The welded base of a 600 mm wide benchtop cabinet needs a front and a rear rail, 200 a year, each meeting 30 mm square steel side rails at its ends, at right angles and with all faces flush, and carrying a 30 mm square post on each corner. Measured from the middle of its length and inward from its outer face, a floor of 1.5 mm sheet lies on top, held by M4 screws at 0 and ±245 mm, 22 mm in, and two rubber feet with M5 studs 10 mm long stand underneath at ±275 mm, 17 mm in. For strength, take half of an 80 kg cabinet, 392 N, at mid-length between the feet; the cabinet stands in a dry room with its corners in view.

The rail closes two corners of the frame, spans 550 mm between its feet and holds five screws. I saw it from 30 × 30 × 2 mm tube in mild steel S235, which welds readily to the side rails and matches their height. Both ends are cut at 45°, so the outer face is 600 mm long and the inner one 540, and no open tube end shows at the corners.

The load bends it with 392 × 550 / 4 = 54 N·m. At mid-length, where a floor screw's hole weakens the top wall, the section modulus is about 1,650 mm³, which gives 33 MPa against a yield of 235.

A 2 mm wall holds fewer than three turns of an M4 or M5 thread. The holes are therefore sized for rivet nuts: three of 6 mm in the top wall for the floor, and two of 7 mm in the bottom wall for the feet. A 3.3 mm breather hole is in the inner wall.

The part in FreeCAD (millimetres):

```python
"""Base rail."""

import FreeCAD as App
import Part
from FreeCAD import Vector

UP = Vector(0, 0, 1)
BACK = Vector(0, 1, 0)
BOTH = (-1, 1)
M4 = 4
M5 = 5
RIVET_NUT = {M4: (6, 8), M5: (7, 9)}  # hole, and length as set
WIDTH = 600
TUBE, TUBE_R = 30, 2
TUBE_WALL, BREATHER = 2, 3.3
FOOT_X = 275
FOOT_Y = 17
FLOOR_SCREW_X, FLOOR_SCREW_Y = (-245, 0, 245), 22


def sink(shape, d, places, way, depth):
    """Cuts round holes from the places down into the shape, against way."""
    return shape.cut([Part.makeCylinder(d / 2, depth, place, way * -1) for place in places])


def tube(length, mitres=()):
    """Square tube along x; +y is the inside of the frame, and the ends named in mitres are cut at 45 degrees."""
    outer = Part.makeBox(length, TUBE, TUBE, Vector(-length / 2, -TUBE / 2, -TUBE / 2))
    outer = outer.makeFillet(TUBE_R, [e for e in outer.Edges if e.BoundBox.XLength > length / 2])
    bore = TUBE - 2 * TUBE_WALL
    part = outer.cut(Part.makeBox(length + 2, bore, bore, Vector(-length / 2 - 1, -bore / 2, -bore / 2)))
    for end in mitres:
        points = [
            Vector(end * (length / 2 + 1), -TUBE / 2 - 1, -TUBE),
            Vector(end * (length / 2 + 1), TUBE / 2 + 1, -TUBE),
            Vector(end * (length / 2 - TUBE - 1), TUBE / 2 + 1, -TUBE),
        ]
        outline = Part.Face(Part.makePolygon(points + points[:1]))
        part = part.cut(outline.extrude(Vector(0, 0, 2 * TUBE)))
    return sink(part, BREATHER, [Vector(0, TUBE / 2, 0)], BACK, TUBE_WALL)


def make_base_rail():
    """The origin lies on the tube's axis at mid-length, 15 mm in from the outer face; +z is up."""
    part = tube(WIDTH, BOTH)
    part = sink(part, RIVET_NUT[M4][0], [Vector(x, FLOOR_SCREW_Y - TUBE / 2, TUBE / 2) for x in FLOOR_SCREW_X], UP, TUBE_WALL)
    part = sink(part, RIVET_NUT[M5][0], [Vector(i * FOOT_X, FOOT_Y - TUBE / 2, TUBE_WALL - TUBE / 2) for i in BOTH], UP, TUBE_WALL)
    return part


result = make_base_rail()
Part.show(result)
```
